- Joins two shafts end to end, so that a robot's wrist can be pulled off and pushed back on without tools at this point.
- Datum: midway between the shaft ends, which are 2 mm apart.
- Both ends are 9 mm squares, 16 mm long, pointed over their last 5 mm. Behind each square, at ±17 mm, the shaft is a full Ø12.
- The fitter can't see the joint or turn the shafts to match, but can rock the wrist about their axis while pushing it on.
- Room: Ø26 across, from −25 to +26 mm. A splined sleeve turns round it at another speed.
- Peak torque about 7 N m, 2,850 rpm. Greased on assembly.
- The shafts' bearings must take no end load from this part.
- 200 a year.

A square hole right through does the whole job, and can be broached in one pass because it is open at both ends. The sleeve is turned from 42CrMo4, Ø20 and 33.4 mm long. Over the square's corners 3.6 mm of wall remain, and 3 mm stay free to the splined sleeve.

The hole is 9.03 mm across, which lets the sleeve slide. Both mouths are countersunk to Ø13, just past the square's corners, so a pointed shaft end finds its way in blind, and its flanks turn it into line. If its corners land near the middle of the hole's flats, friction can hold it there; rocking the wrist frees it.

Nothing fastens the sleeve. The shafts' Ø12 shoulders stop it in the countersinks, with 0.8 mm of play at each end, so it can't wander off or push on the bearings. About 9 mm of full square engages on each side. At 7.2 N m the flats press with roughly 40 MPa at their edges.

The model, in OpenSCAD:

```openscad
// Inner sleeve. Z runs along the shafts, and the brief's datum, midway between their ends, is at z = 743.

$fn = 96;
eps = 0.01;

FOREARM_LENGTH = 1060;
LEAD = 0.8;
FLANGE_SHAFT_D = 12;
FLANGE_SHAFT_END = 742;
// DIN 10; its pointed end goes into the sleeve at any angle, and is turned home by its flanks
DRIVE_SQUARE_SIDE = 9;
DRIVE_SQUARE_LENGTH = 16;
DRIVE_SQUARE_SLEEVE = 20;
DRIVE_SQUARE_MOUTH = 2;
SPLINE_PLAY = 0.03;
SLEEVE_PLAY = 0.8;
PINION_SHAFT_END = 316;

SQUARE_HOLE = DRIVE_SQUARE_SIDE + SPLINE_PLAY;
INNER_GAP = SLEEVE_PLAY - DRIVE_SQUARE_MOUTH + (FLANGE_SHAFT_D - DRIVE_SQUARE_SIDE) / 2;
start = FLANGE_SHAFT_END - DRIVE_SQUARE_LENGTH + INNER_GAP;
end = FOREARM_LENGTH - PINION_SHAFT_END + DRIVE_SQUARE_LENGTH - INNER_GAP;

// A shaft along z; both ends have a lead-in.
module shaft(d, start, end) {
    rotate_extrude()
        polygon([
            [0, start],
            [d / 2 - LEAD, start],
            [d / 2, start + LEAD],
            [d / 2, end - LEAD],
            [d / 2 - LEAD, end],
            [0, end]
        ]);
}

// A 45 degree countersink of radius r at z = 0, pointing down.
module countersink(r) {
    translate([0, 0, -r])
        cylinder(h = r + eps, r1 = 0, r2 = r + eps);
}

difference() {
    shaft(DRIVE_SQUARE_SLEEVE, start, end);

    translate([0, 0, start - eps])
        linear_extrude(height = end - start + 2 * eps)
            square(SQUARE_HOLE, center = true);

    // each mouth is countersunk past the bore's corners
    translate([0, 0, end])
        countersink(DRIVE_SQUARE_SIDE / 2 + DRIVE_SQUARE_MOUTH);
    translate([0, 0, start])
        mirror([0, 0, 1])
            countersink(DRIVE_SQUARE_SIDE / 2 + DRIVE_SQUARE_MOUTH);
}
```
